We need the lid under a micro servo's control board. Heights in mm from the servo's underside, X from mid-case.
- It meets a 22.8 x 12.2 case at 4.8. Four feet of that case hang down inside it to 2.8. Two have their outer faces at X 10.35; two at Y ±5.05, spanning X -2.1 to -1.1. They can locate the lid.
- The board's underside is at 2.0, from X -9.0 to 10.3. It is 8.4 wide up to X -1.65 and 9.9 beyond, with its two +X corners notched for the screws, 1.35 along X and 1.3 across. Soldered pins hang to 1.4. The motor rests on the board, which needs backing.
- Three 1.1 wires leave side by side at the +X end, centred at 3.35. A tab 3.55 wide presses on them from above, its underside at 3.8.
- Four 1.2 screws on 19.6 x 9.0 come from below. Their heads, 1.8 x 0.5, mustn't stand proud.

Dusty use; 200,000 a year.

A drafted ABS tray, injection moulded and parted at its rim, does all of this without a slide. Walls and floor are 1.0 mm, which leaves 0.4 mm under the soldered pins.

The four corners are sunk 0.5 mm, so the screw heads end flush. Above them, pads round the 1.3 mm screw holes rise to 1.95. They stop 0.05 mm short of the board and back it at its corners, and so the motor.

The end wall and side walls pass the case's feet with 0.05 mm of play. Two ribs at X -3.15 to -2.15 face the side feet from the other direction, so the lid can't shift along X either way. They leave 8.6 mm between them for the 8.4 mm part of the board.

The wires' notch is 3.6 mm wide, which lets the tab in, and open to the rim, so the lid goes on over a lead that is already soldered. Its floor at 2.9 leaves 0.9 mm under the tab, which grips the wires.

The model, in build123d:

```python
"""Bottom cover."""

from build123d import *

CASE_L, CASE_W, CORNER_R = 22.8, 12.2, 0.9
WALL, DRAFT, EDGE_R = 1.0, 0.5, 0.2
ROOT_R = 0.3
TOWER_D = 11.7
TOWER_INSET = 0.1
STEP_SIZE, STEP_DEPTH = 2.7, 0.5  # the bottom cover's sunk corners
LOW_SEAM, FLOOR, ROOM_R = 4.8, 1.0, 0.5
LIP_PLAY = 0.05
RIB_T = 1.0
CASE_PLAY = 0.1
DECK_Z = 14.8
HEAD_D = 1.8
SCREW_GRID = (19.6, 9.0)
CLEAR_D = 1.3
PAD_R = 1.6
STAGES = ((0.2, 9, 48), (0.25, 9, 39), (0.3, 9, 31), (0.4, 7, 23))
END_PLAY = 0.05
OUTPUT_X = (CASE_L - TOWER_D) / 2 - TOWER_INSET
CENTRES = [module * (pinion + wheel) / 2 for module, pinion, wheel in STAGES]
PIN_X = OUTPUT_X - CENTRES[3]
MOTOR_X = PIN_X - CENTRES[0]
MOTOR_FLATS = 8
MOTOR_L = 12
BOARD_T = 0.8
TONGUE_W = 8.4
BOARD_TOP = DECK_Z - MOTOR_L
BOARD_Z = BOARD_TOP - BOARD_T
MOTOR_BAY_END = MOTOR_X + MOTOR_FLATS / 2 + 0.15
CORE_D = 1.1
NOTCH_W, NOTCH_H, NOTCH_R = 3.6, 0.9, 0.2  # a tab of the middle case pinches the lead in the cover's notch
LEAD_Z = BOARD_TOP + CORE_D / 2


def level(z, down=False):
    """The plane at that height, looking up or down."""
    return Plane((0, 0, z), x_dir=(1, 0, 0), z_dir=(0, 0, -1 if down else 1))


def edges_at(part, z):
    """A part's edges that lie flat at that height."""
    return part.edges().filter_by(lambda e: abs(e.bounding_box().min.Z - z) + abs(e.bounding_box().max.Z - z) < 1e-3)


def room(z0, z1, x0=-CASE_L / 2 + WALL, x1=CASE_L / 2 - WALL, side_wall=WALL, blend=0):
    """The drafted inside of the case from a seam at z0 to z1, between x0 and x1."""
    seam = level(z0, down=z1 < z0)
    with BuildPart() as inside:
        with BuildSketch(seam):
            with Locations(((x0 + x1) / 2, 0)):
                RectangleRounded(x1 - x0, CASE_W - 2 * side_wall, ROOM_R)
        extrude(amount=abs(z1 - z0))
        draft(inside.faces() - inside.faces().filter_by(Axis.Z), seam, DRAFT)
        if blend:
            fillet(edges_at(inside, z1), blend)
    return inside.part


def corner_bosses(root, tip, radius):
    """Four drafted bosses round the screws, run into the corners of the walls."""
    with BuildPart() as bosses:
        with BuildSketch(level(root)):
            with Locations((SCREW_GRID[0] / 2 - radius, SCREW_GRID[1] / 2 - radius)):
                RectangleRounded(CASE_W, CASE_W, radius, align=(Align.MIN, Align.MIN))
            Rectangle(CASE_L - 1.5 * WALL, CASE_W - 1.5 * WALL, mode=Mode.INTERSECT)
        extrude(amount=tip - root)
        draft(bosses.faces() - bosses.faces().filter_by(Axis.Z), level(root, down=tip < root), DRAFT)
        mirror(about=Plane.XZ)
        mirror(about=Plane.YZ)
    return bosses.part


def lead_notch():
    """The lead's way out through the +X end wall, open to the cover's rim."""
    with BuildPart() as notch:
        with BuildSketch(level(LEAD_Z - NOTCH_H / 2)):
            with Locations((CASE_L / 2, 0)):
                Rectangle(4 * WALL, NOTCH_W)
        extrude(amount=LOW_SEAM, taper=-DRAFT)
        fillet(edges_at(notch, LEAD_Z - NOTCH_H / 2).filter_by(Axis.X), NOTCH_R)
    return notch.part


with BuildPart() as cover:
    with BuildSketch(level(LOW_SEAM, down=True)):
        RectangleRounded(CASE_L, CASE_W, CORNER_R)
    extrude(amount=LOW_SEAM, taper=DRAFT)
    fillet(edges_at(cover, 0), EDGE_R)
    with BuildSketch():
        with GridLocations(CASE_L, CASE_W, 2, 2):
            RectangleRounded(2 * STEP_SIZE, 2 * STEP_SIZE, HEAD_D / 2)
    extrude(amount=STEP_DEPTH, mode=Mode.SUBTRACT)
    add(room(LOW_SEAM, FLOOR, blend=ROOT_R), mode=Mode.SUBTRACT)
    # The screws' pads back the board, and so the motor; two ribs lie against the middle case's side feet
    add(corner_bosses(FLOOR, BOARD_Z - END_PLAY, PAD_R))
    with BuildSketch(level(FLOOR)):
        with Locations((MOTOR_BAY_END - LIP_PLAY - RIB_T / 2, 0)):
            Rectangle(RIB_T, CASE_W - WALL)
            Rectangle(RIB_T, TONGUE_W + 2 * CASE_PLAY, mode=Mode.SUBTRACT)
    extrude(amount=LOW_SEAM - FLOOR, taper=DRAFT)
    with Locations((0, 0, LOW_SEAM)):
        with GridLocations(*SCREW_GRID, 2, 2):
            Hole(CLEAR_D / 2)
    add(lead_notch(), mode=Mode.SUBTRACT)

result = cover.part
```
